This is the floor plate of a crop-spraying drone's centre frame, washed down daily; 200 are needed a year. From its centre (x across, y to the tail, mm) it takes: four arms on the diagonals, each with M6 screws at radii 150, 215 and 280, 13 either side, and a seal against the plate's edge at 300; M5 screws at (±62, ±112), (±62, ±233), (±20, ±45) and (±100, ±274); M4 at (±30, −274); M3 at (±50, −136) and (±50, −208); M5 threads for the legs at (±114.4, ±204.3), (±134.3, ±268.3) and (±170.9, ±240.4), and M4 threads at (±27, 270), all for screws from below; 20 × 2 wall tabs centred at (±176, ±75) and (±240, ±150); and a 30 cable seal at (0, 150). Batteries and their guides fill x beyond ±185 within y = ±116.8, and each arm pulls outward with 8.3 kN.

Everything here is a hole, a slot or an edge in one plane, so the plate is cut by laser from 2.5 mm 7075-T6 sheet and anodised against the chemicals.

Six M6 screws share an arm's pull, 1.4 kN each, which gives about 92 N/mm² of bearing in 2.5 mm. Across the waist between the battery bays two arms pull with 11.7 kN on 360 × 2.5 mm, only 13 N/mm².

The bays are cut to x = 180 and y = ±117, which clears packs and guides. The corners are cut square to the arms at 300 mm, so that each seal meets a straight edge.

Arm holes are 6.2 mm and pillar holes 5.2 mm, close enough to locate them; other screws have normal clearance. A 2.5 mm sheet is too thin for good threads, so the threads for the legs and at (±27, 270) come from hardened self-clinching nuts, in 6.4 and 5.4 mm holes. Slots have 0.3 mm of play round each tab.

CAD program (CadQuery, mm):

```python
"""Lower plate."""

import math
import cadquery as cq

UP = (0, 0, 1)
SIDES = (1, -1)
CLEAR = {3: 3.4, 4: 4.5, 5: 5.5, 6: 6.6}
CLINCH = {4: (5.4, 7.9), 5: (6.4, 8.7)}  # self-clinching nuts: hole, body


def sin(angle):
    return math.sin(math.radians(angle))


def cos(angle):
    return math.cos(math.radians(angle))


def both_sides(half):
    """The corners of an outline from those of its right half."""
    return [*half, *[(-c[0], *c[1:]) for c in reversed(half) if c[0]]]


def four_quarters(quarter):
    """The corners of an outline from those of its front right quarter."""
    return both_sides([*quarter, *[(c[0], -c[1], *c[2:]) for c in reversed(quarter) if c[1]]])


STEM_ANGLES = (45, 135, 225, 315)
FRAME_Z = 658  # top of the lower plate
PLATE_T = 2.5
PLATE_R = 300  # at a stem's root
PLATE_NOSE = 288
PLATE_HALF = 244
BAY_X = 180  # floor of a battery bay
BAY_Y = 117  # half of its width
PLATE_PLAN = [  # front right quarter
    (140, -PLATE_NOSE, 20),
    (PLATE_R * cos(45) - 28, -PLATE_R * cos(45) - 28, 4),
    (PLATE_HALF, PLATE_HALF - PLATE_R / cos(45), 4),
    (PLATE_HALF, -BAY_Y, 6),
    (BAY_X, -BAY_Y, 4),
]
PILLAR_D = 9
PILLAR_HOLE = 5.2
ROOT_SPOTS = [(r, side * 13) for r in (150, 215, 280) for side in SIDES]  # a stem's screws, along and across it
ROOT_HOLE = 6.2
END_WALL_Y = 228  # shuts the power bay at nose and tail
END_WALL_T = 1
REAR_PILLARS = [(x, y) for x in (-62, 62) for y in (112, END_WALL_Y + (END_WALL_T + PILLAR_D) / 2)]
HATCH_PILLARS = [(x, -y) for x, y in REAR_PILLARS]
WALL_T = 2
WALL_SET = 3  # from the plate's edge
TAB_L = 20
TAB_PLAY = 0.3
WALL_TABS = (-75, 75)
WING_TAB = 150
FLOOR_HOLE = (0, 150)
GROMMET_HOLE = 30
TANK_SOCKET_Y = 270  # for the tank's leads, under the tail of the lower plate
TANK_SOCKET_EAR = (27, 3)  # to its screws, thick
BUSBAR_Y = 45
POST_X = 20
HUB_BOARD_Y = -172
HUB_BOARD_HOLES = [(x, y) for x in (-50, 50) for y in (-36, 36)]
CANOPY_SCREW_X = 100
BLOCK_Y = 274
CAMERA_SCREWS = [(-30, -274), (30, -274)]
SKID_X = 426
SKID_Z = 21
SKID_CORNER = 613  # where the axes of skid and leg meet
LEG_LEAN = 25  # of a frame, from upright
LEG_ANGLE = 61  # between leg and skid
LEG_WAY = cq.Vector(sin(LEG_ANGLE) * sin(LEG_LEAN), cos(LEG_ANGLE), sin(LEG_ANGLE) * cos(LEG_LEAN))  # of the left front leg
LEG_FULL = (FRAME_Z - PLATE_T - SKID_Z) / LEG_WAY.z
SOCKET_SCREWS = [(-26, 0), (37, 23), (37, -23)]  # from below, clear of the leg


def outline(corners):
    """A closed wire through corners (u, v, radius), each of them rounded."""
    points = [cq.Vector(u, v, 0) for u, v, _ in corners]
    plan = cq.Workplane("XY")
    for k, (_, _, radius) in enumerate(corners):
        at = points[k]
        back = (points[k - 1] - at).normalized()
        on = (points[(k + 1) % len(points)] - at).normalized()
        half = back.getAngle(on) / 2
        start = at + back * (radius / math.tan(half))
        middle = at + (back + on).normalized() * (radius / math.sin(half) - radius)
        end = at + on * (radius / math.tan(half))
        plan = plan.lineTo(start.x, start.y) if k else plan.moveTo(start.x, start.y)
        plan = plan.threePointArc((middle.x, middle.y), (end.x, end.y))
    return plan.close()


ROOT_SCREWS = [(r * cos(a) - s * sin(a), r * sin(a) + s * cos(a)) for a in STEM_ANGLES for r, s in ROOT_SPOTS]
PILLAR_SPOTS = REAR_PILLARS + HATCH_PILLARS
LEG_TOP = cq.Vector(-SKID_X, -SKID_CORNER, SKID_Z) + LEG_WAY * LEG_FULL
LEG_SOCKET = cq.Plane(origin=LEG_TOP.toTuple(), xDir=(-LEG_WAY.x, -LEG_WAY.y, 0), normal=UP)  # of the left front leg
SOCKET_SPOTS = [LEG_SOCKET.toWorldCoords(p) for p in SOCKET_SCREWS]
SOCKET_NUTS = [(i * p.x, j * p.y) for i in SIDES for j in SIDES for p in SOCKET_SPOTS]
TANK_SOCKET_NUTS = [(side * TANK_SOCKET_EAR[0], TANK_SOCKET_Y) for side in SIDES]

# slots for the side walls
slots = [(BAY_X - WALL_SET - WALL_T / 2, y) for y in WALL_TABS]
slots += [(PLATE_HALF - WALL_SET - WALL_T / 2, side * WING_TAB) for side in SIDES]

fives = [(x * POST_X, y * BUSBAR_Y) for x in SIDES for y in SIDES]
fives += [(x * CANOPY_SCREW_X, y * BLOCK_Y) for x in SIDES for y in SIDES]

result = (
    outline(four_quarters(PLATE_PLAN))
    .extrude(PLATE_T)
    .pushPoints([(side * x, y) for x, y in slots for side in SIDES])
    .rect(WALL_T + 2 * TAB_PLAY, TAB_L + 2 * TAB_PLAY)
    .cutThruAll()
    # pillars and stems
    .pushPoints(PILLAR_SPOTS)
    .circle(PILLAR_HOLE / 2)
    .cutThruAll()
    .pushPoints(ROOT_SCREWS)
    .circle(ROOT_HOLE / 2)
    .cutThruAll()
    # screws
    .pushPoints(fives)
    .circle(CLEAR[5] / 2)
    .cutThruAll()
    .pushPoints(CAMERA_SCREWS)
    .circle(CLEAR[4] / 2)
    .cutThruAll()
    .pushPoints([(x, HUB_BOARD_Y + y) for x, y in HUB_BOARD_HOLES])
    .circle(CLEAR[3] / 2)
    .cutThruAll()
    # nuts
    .pushPoints(SOCKET_NUTS)
    .circle(CLINCH[5][0] / 2)
    .cutThruAll()
    .pushPoints(TANK_SOCKET_NUTS)
    .circle(CLINCH[4][0] / 2)
    .cutThruAll()
    # grommet
    .pushPoints([FLOOR_HOLE])
    .circle(GROMMET_HOLE / 2)
    .cutThruAll()
)
```
